- An arc lamp hangs in a PTFE socket that must move up and down by 2 mm each way for focusing. This part guides the socket in its carrier.
- Datum: lamp axis and the carrier's underside, at mid-travel. The carrier is aluminium, 11 mm thick, with a 36 mm bore.
- Socket: 29.9 mm across, above a 52 mm collar whose top is at −2 mm. It has three radial holes, 3 mm wide and 2.7 mm deep, at +2 mm and 30°, 150° and 270° from the right.
- It warms by 170 K and must stay centred while it grows.
- From the left, a 3 mm screw tip at +5.5 mm reaches 1.8 mm into the bore. It should stop turning and end the travel.
- From the rear, a 3 mm pin circles at 2.5 mm radius about an axis at +8 mm, and drives the height.
- Load: about 0.2 kg. No oil or grease.
- Yearly need: 40.

PTFE grows too much to slide in a close bore: 29.9 × 170 × 0.00015 = 0.76 mm. A steel sleeve therefore does the sliding, and the socket floats inside it.

- The bore is 30.8 mm, 0.9 mm more than the cold socket. A 30.5 mm bore would be too small: the hot socket measures 30.66 mm, and the hot steel's bore would be only 30.59 mm, so the socket would jam by 0.07 mm. The 30.8 mm bore, coated and hot, measures 30.85 mm and leaves 0.19 mm.
- Three M3 holes face the socket's own. Set screws in them reach into the PTFE and centre it, while it can still grow along their tips.
- Outside it measures 35.9 mm, for a running fit in the carrier.
- It is 14 mm high, from −2 to +12 mm, so at least 10 mm stays in the carrier at either end of the travel.
- The left slot is 3.2 mm wide and 7 mm high: a 3 mm tip leaves ±2 mm and hardly any turn.
- The rear slot is 3.04 mm high once coated, so the pin lifts without much play, and 9 mm wide for the pin's sideways swing.
- The rear pin's tip stands 15.3 mm from the lamp axis, where the hot socket, 15.33 mm in radius, could touch it. The focus rod's designer is asked to make the pin 0.4 mm shorter, so that its tip stays in the slot, 0.3 mm short of the bore.

Turned 303 stainless keeps its shape at this heat where plastic would creep under the pin. A PTFE coating lets it slide dry. It adds about 0.02 mm to each face, which would fill the rear slot's 0.04 mm of play, so that slot is milled 3.08 mm high and measures 3.04 mm once coated. The M3 threads are masked.

CAD program (OpenSCAD, mm):

```openscad
// Socket sleeve. The lamp axis is z, and the carrier's underside lies at z = 247; x points right and y to the rear.

$fn = 96;
eps = 0.01;

CARRIER_Z = [247, 258];
LAMP_PLAY = 2;
FOCUS_THROW = 2.5;
FOCUS_PIN = 3;
SOCKET_SLEEVE = [36, 30.8];  // outside and inside diameter; the hot socket measures 30.66
SOCKET_SLEEVE_SPAN = [CARRIER_Z[0] - LAMP_PLAY, CARRIER_Z[1] + 1];
SOCKET_PINS = [30, 150, 270];  // angles
ROD_AXIS = [0, 0, 255];
GUIDE_SLOT = [3.2, 3 + 2 * LAMP_PLAY];  // width and height
PIN_SLOT = [2 * FOCUS_THROW + FOCUS_PIN + 1, FOCUS_PIN + 0.08];  // width and height; the coating takes 0.04

outside = SOCKET_SLEEVE[0];
inside = SOCKET_SLEEVE[1];
bottom = SOCKET_SLEEVE_SPAN[0];
top = SOCKET_SLEEVE_SPAN[1];

module rounded_rectangle(size, r) {
    offset(r = r)
        square([size[0] - 2 * r, size[1] - 2 * r], center = true);
}

module tube() {
    translate([0, 0, bottom])
        difference() {
            cylinder(d = outside - 0.1, h = top - bottom, $fn = 192);
            translate([0, 0, -eps])
                cylinder(d = inside, h = top - bottom + 2 * eps, $fn = 192);
        }
}

module guide_slot() {
    translate([-outside, 0, (CARRIER_Z[0] + CARRIER_Z[1]) / 2])
        rotate([90, 0, 90])
            linear_extrude(outside)
                rounded_rectangle(GUIDE_SLOT, 1.5);
}

module pin_slot() {
    translate(ROD_AXIS + [0, outside, 0])
        rotate([90, 0, 0])
            linear_extrude(outside)
                rounded_rectangle(PIN_SLOT, 1.5);
}

module socket_pin_holes() {
    for (angle = SOCKET_PINS)
        rotate([0, 0, angle])
            translate([outside / 2 - 0.3 + 1, 0, CARRIER_Z[0] + 2])
                rotate([0, -90, 0])
                    cylinder(d = 3, h = 6);  // M3
}

difference() {
    tube();
    guide_slot();
    pin_slot();
    socket_pin_holes();
}
```
